A servo motor's rear end needs a removable lid over its resolver and leads, tight to IP65 in coolant mist; 1,000 are needed a year. Measured from the flat joint face of the aluminium rear shield, the room below is 164 mm across, a turning shaft end 12 mm thick stands 5 mm out of it on the axis, and four M5 threads, 13 mm deep, lie on a 175 mm circle on the diagonals. A nitrile gasket 2 mm thick and 185 mm across goes in the joint, and four bolt pockets 14 mm wide, centred 103 mm from the axis, must stay open to a tool with the lid on. Cooling grooves 7 mm wide, nine in each of three sides of the shield, run out through the joint face and reach in to 92.4 mm from the axis.

The bolt pockets begin 103 - 7 = 96 mm from the axis, so the cover is round and 190 mm across. It is gravity die cast in A356, in a mould that parts at the rim, with 2° of draft inside and 1.9° outside.

The hollow is 15 mm deep under a 5 mm top. That leaves 10 mm over the turning shaft end and some room for leads.

A recess 186 mm across and 1.6 mm deep takes the gasket and squeezes it by 20%. Outside it a rim, 1.6 mm wide within its chamfer, meets the shield metal on metal, so the screws can't crush the rubber. The rim bridges the cooling grooves, and coolant reaches the gasket's edge there; of the gasket's 3.5 mm width between the bosses, 3.4 mm still lies on the face and seals.

Four bosses, 18 mm across at the rim, carry the screws, and the gasket runs under them and round each screw hole. Their heads sink into pockets 9.5 mm wide and 5.5 deep, half a millimetre below the top. Cut edges that a hand meets are broken by 0.4 mm.

The part in FreeCAD (millimetres):

```python
"""Cover."""

import math
import FreeCAD as App
import Part
from FreeCAD import Vector

EDGE_BREAK = 0.4  # on cut edges that a hand meets
CLEAR = {3: 3.4, 4: 4.5, 5: 5.5, 8: 9}
CORE_DRAFT = 2
CAST_R = 3
STOCK = 1.5
COVER_D, COVER_H, COVER_WALL = 190, 20, 5
COVER_SCREW_CIRCLE = 175
COVER_SCREW_ANGLES = range(45, 360, 90)
COVER_BOSS_D = 18
COVER_SINK_D = 9.5
COVER_SINK_DEEP = 5.5
GASKET_RECESS = 1.6
COVER_RECESS_D = 186


def polar(radius, angle, z=0):
    return Vector(radius * math.cos(math.radians(angle)), radius * math.sin(math.radians(angle)), z)


def circle_points(diameter, angles):
    return [polar(diameter / 2, angle) for angle in angles]


def slope(angle, length):
    return length * math.tan(math.radians(angle))


def edges_at(shape, z):
    """The edges that lie flat at the height z."""
    return [e for e in shape.Edges if all(abs(v.Z - z) < 1e-5 for v in e.Vertexes)]


COVER_SCREWS = circle_points(COVER_SCREW_CIRCLE, COVER_SCREW_ANGLES)


def cover_room(z=0):
    """The cover's hollow at the height z above its rim, between the four bosses."""
    room_r = COVER_D / 2 - COVER_WALL - 1 - slope(CORE_DRAFT, z)
    boss_r = COVER_BOSS_D / 2 + slope(CORE_DRAFT, z)
    corner_r = 2 * CAST_R
    screw_r = COVER_SCREW_CIRCLE / 2
    # angle at the axis between a boss and the centre of the rounding beside it
    a, b = room_r - corner_r, boss_r + corner_r
    turn = math.degrees(math.acos((a**2 + screw_r**2 - b**2) / (2 * a * screw_r)))

    def corner(angle, boss):
        """Start, middle and end of a rounding, from the wall to the boss."""
        centre = polar(a, angle, z)
        to_wall = polar(1, angle)
        to_boss = (boss - centre).normalize()
        middle = (to_wall + to_boss).normalize()
        return [centre + direction * corner_r for direction in (to_wall, middle, to_boss)]

    edges = []
    for angle in COVER_SCREW_ANGLES:
        boss = polar(screw_r, angle, z)
        p1, p2, p3 = corner(angle - turn, boss)
        p6, p5, p4 = corner(angle + turn, boss)
        edges += [
            Part.Arc(p1, p2, p3).toShape(),
            Part.Arc(p3, polar(screw_r - boss_r, angle, z), p4).toShape(),
            Part.Arc(p4, p5, p6).toShape(),
            Part.Arc(p6, polar(room_r, angle + 45, z), polar(room_r, angle + 90 - turn, z)).toShape(),
        ]
    return Part.Wire(edges)


def cover_casting():
    """As it leaves the die, which parts at the rim."""
    rim = COVER_D / 2
    casting = Part.makeCone(rim, rim - slope(CORE_DRAFT, COVER_H), COVER_H + STOCK, Vector(0, 0, -STOCK))
    casting = casting.makeFillet(2, edges_at(casting, COVER_H))
    floor = COVER_H - COVER_WALL
    casting = casting.cut(Part.makeLoft([cover_room(-STOCK), cover_room(floor)], True, True))
    return casting.makeFillet(CAST_R, edges_at(casting, floor))


cover = cover_casting()
cover = cover.cut(Part.makeBox(2 * COVER_D, 2 * COVER_D, COVER_H, Vector(-COVER_D, -COVER_D, -COVER_H)))
cover = cover.makeChamfer(EDGE_BREAK, [e for e in edges_at(cover, 0) if e.Length > 3 * COVER_D])
cover = cover.cut(Part.makeCylinder(COVER_RECESS_D / 2, GASKET_RECESS))
for screw in COVER_SCREWS:
    cover = cover.cut(Part.makeCylinder(CLEAR[5] / 2, COVER_H + 2, screw - Vector(0, 0, 1)))
    cover = cover.cut(Part.makeCylinder(COVER_SINK_D / 2, COVER_SINK_DEEP + 1, screw + Vector(0, 0, COVER_H - COVER_SINK_DEEP)))
cover = cover.makeChamfer(EDGE_BREAK, [e for e in edges_at(cover, COVER_H) if e.Length < 4 * COVER_SINK_D])

result = cover
Part.show(result)
```
